Two light chain sprockets have to turn together, true and freely, on a fixed 20 mm axle at a robot's elbow, each pulled sideways by about 125 N. They are 2.5 mm thick with 36.1 mm holes, their inner faces stand 77.5 mm apart, and six M5 bolts on a 47.6 mm circle run between them and carry the torque. A printed spool, 77.5 mm long with a 38.5 mm bore, fills the space round the bolts and backs the sprockets there; the part goes inside it. The part wanted centres both sprockets and houses two flanged bearings, 20 x 32 x 7 mm with 35 mm flanges; it works indoors, and two are needed a year.

The job is concentricity over a length of 82.5 mm, which a printed bore couldn't hold, so this is a turned 6061 sleeve.

One 31.99 mm bore runs from end to end, cut in a single pass, so both bearings line up. They go in from the ends with their flanges outside, which puts each one under its sprocket and in line with the chain's pull.

Outside, 36 mm pilots, 2.5 mm long, centre the sprockets, and also back the 35 mm flanges. Between them the sleeve is 38 mm across, and its two shoulders set the 77.5 mm spacing when the bolts are tightened. The walls come to 2 mm at the pilots and 3 mm between. That is enough, as the bolts take the torque, and it leaves 2.3 mm to the bolts around it.

The model, in FreeCAD:

```python
"""Spool core."""

import FreeCAD as App
import Part
from FreeCAD import Vector

LEAD_IN = 0.4
HUB_PILOT = 36
BEARINGS = {"F686": (6, 13, 5, 15, 1.1), "F688": (8, 16, 5, 18, 1.1), "F6800": (10, 19, 5, 21, 1), "F6901": (12, 24, 6, 26.5, 1.5), "F6001": (12, 28, 8, 30.5, 1.5),
            "F6804": (20, 32, 7, 35, 1.5), "3804": (20, 32, 10, 32, 1.5)}
SEAT = {name: round(sizes[1] - 0.01, 2) for name, sizes in BEARINGS.items()}  # a light press
CHAINS = {35: (9.525, 5.08, 4.8, 10.4, 9, 4), 25: (6.35, 3.3, 3.2, 6.8, 5.8, 2.5)}
LIGHT_T = CHAINS[25][5]
HUB_FLANGE_T = 16
ANCHOR_END = 122
FORE_CHAIN_X, UPPER_CHAIN_X = 58, ANCHOR_END + HUB_FLANGE_T  # each light sprocket's face nearer the robot's middle
SPOOL_L = UPPER_CHAIN_X - FORE_CHAIN_X - LIGHT_T
Z = Vector(0, 0, 1)


def half_section(profile):
    points = [Vector(r, 0, z) for r, z in profile]
    return Part.Face(Part.makePolygon(points + points[:1]))


def seat(d, z0, z1):
    """A bored seat from face to face, with a lead-in at both ends."""
    r = d / 2
    return turned([(r + LEAD_IN, z0), (r, z0 + LEAD_IN), (r, z1 - LEAD_IN), (r + LEAD_IN, z1)])


def stepped(start, *steps, edge=LEAD_IN):
    """The outline (r, z) of a turned piece from steps (diameter, up to z), with both ends chamfered."""
    points, z = [], start
    for d, end in steps:
        points += [(d / 2, z), (d / 2, end)]
        z = end
    (r0, z0), (r1, z1) = points[0], points[-1]
    return [(r0 - edge, z0), (r0, z0 + edge), *points[1:-1], (r1, z1 - edge), (r1 - edge, z1)]


def turned(outline):
    section = half_section([(0, outline[0][1]), *outline, (0, outline[-1][1])])
    return section.revolve(Vector(0, 0, 0), Z, 360)


SPOOL_CORE_D = 38
SPOOL_CORE = stepped(-LIGHT_T, (HUB_PILOT, 0), (SPOOL_CORE_D, SPOOL_L), (HUB_PILOT, SPOOL_L + LIGHT_T))

piece = turned(SPOOL_CORE)
piece = piece.cut(seat(SEAT["F6804"], -LIGHT_T, SPOOL_L + LIGHT_T))

result = piece.removeSplitter()
Part.show(result)
```
